A vacuum valve's moving stem runs inside a bellows, and this cap closes the fixed upper end of the vacuum space around it. Take the top face of the surrounding 304L tube as datum; the tube is 29.9 mm outside and 27 mm inside. The bellows, 26 mm outside and 13 mm inside, ends 3.5 mm below the datum and is joined at its outer edge. A bronze stem bush, 14.03 mm in diameter, has a 16 mm collar that rests 1.5 mm above the datum; its lower end is 2.5 mm below the datum. Both outer joints must be leak-tight at ultra-high vacuum and take a 200 °C bake. Air inside the bellows has to escape upward as it shortens by 20 mm in about 0.7 s. The 10 mm stem can push the bush sideways with 235 N. Annual quantity is 400.

Both joints are welds to thin stainless, so the cap is turned from 304L and its edges are shaped to match what they meet. The top rim is 29.9 mm across and 1.5 mm thick, close to the tube's 1.45 mm wall. A step only 0.5 mm long, 26.9 mm across, centres it in the tube. The butt weld melts this step, so no crevice is left on the vacuum side.

At the other end a lip 0.8 mm wide and 1 mm high stands at the bellows' outside diameter. It heats quickly and spares the thin diaphragm.

The 14 mm bore holds the bush by a 0.03 mm press fit over 4 mm.

A 2 mm vent sits 10.5 mm from the axis, outside the bush's collar. Less the stem's own section, the bellows displaces about (300 − 78) mm² × 20 mm = 4.4 cm³ of air a stroke, which leaves at about 2 m/s.

The part in CadQuery (millimetres):

```python
"""Bellows cap. Its lower end, at the bellows, is z = 0; the tube's top face is at z = 3.5."""

import cadquery as cq

BRAZE = 0.1  # brazed and welded seats, off the inner piece
PLATE_T = 11
BONNET_Z = 124
DECK_Z = BONNET_Z + PLATE_T
AXIS_X = -12.5
STEM_LINK = 20
DRIVE = (AXIS_X, 105.5)
FORK = (AXIS_X, DRIVE[1] + STEM_LINK)
TUBE_D, TUBE_BORE, TUBE_L, TUBE_SOCKET = 30, 27, 44, 3.5
TUBE_Z = DECK_Z - TUBE_SOCKET
BELLOWS_D = 26
BELLOWS_L = 36
LIP_W = 0.8
LIP_H = 1
FORK_END = 4.5
FORK_L = 12
DISC_T = 2
STEM_Z = FORK[1] - FORK_END
DISC_Z = STEM_Z + FORK_L
BELLOWS_Z = DISC_Z + DISC_T + LIP_H
PLUG_Z, PLUG_RIM, PLUG_STEP, VENT_D, VENT_R = BELLOWS_Z + BELLOWS_L, 1.5, 0.5, 2, 10.5
PLUG_H = TUBE_Z + TUBE_L + PLUG_RIM - PLUG_Z
BUSH_D = 14

LIP_BORE = BELLOWS_D - 2 * LIP_W
PLUG_SEAT = PLUG_H - PLUG_RIM

cap = (
    cq.Workplane("XY")
    .circle(BELLOWS_D / 2)
    .extrude(PLUG_SEAT - PLUG_STEP)
    .faces(">Z")
    .workplane()
    .circle((TUBE_BORE - BRAZE) / 2)
    .extrude(PLUG_STEP)
    .faces(">Z")
    .workplane()
    .circle((TUBE_D - BRAZE) / 2)
    .extrude(PLUG_RIM)
    .cut(cq.Workplane("XY").circle(LIP_BORE / 2).extrude(LIP_H))
    .faces(">Z")
    .workplane(origin=(0, 0, PLUG_H))
    .hole(BUSH_D)
    .pushPoints([(VENT_R, 0)])
    .hole(VENT_D)  # the bellows breathes here
)

result = cap
```
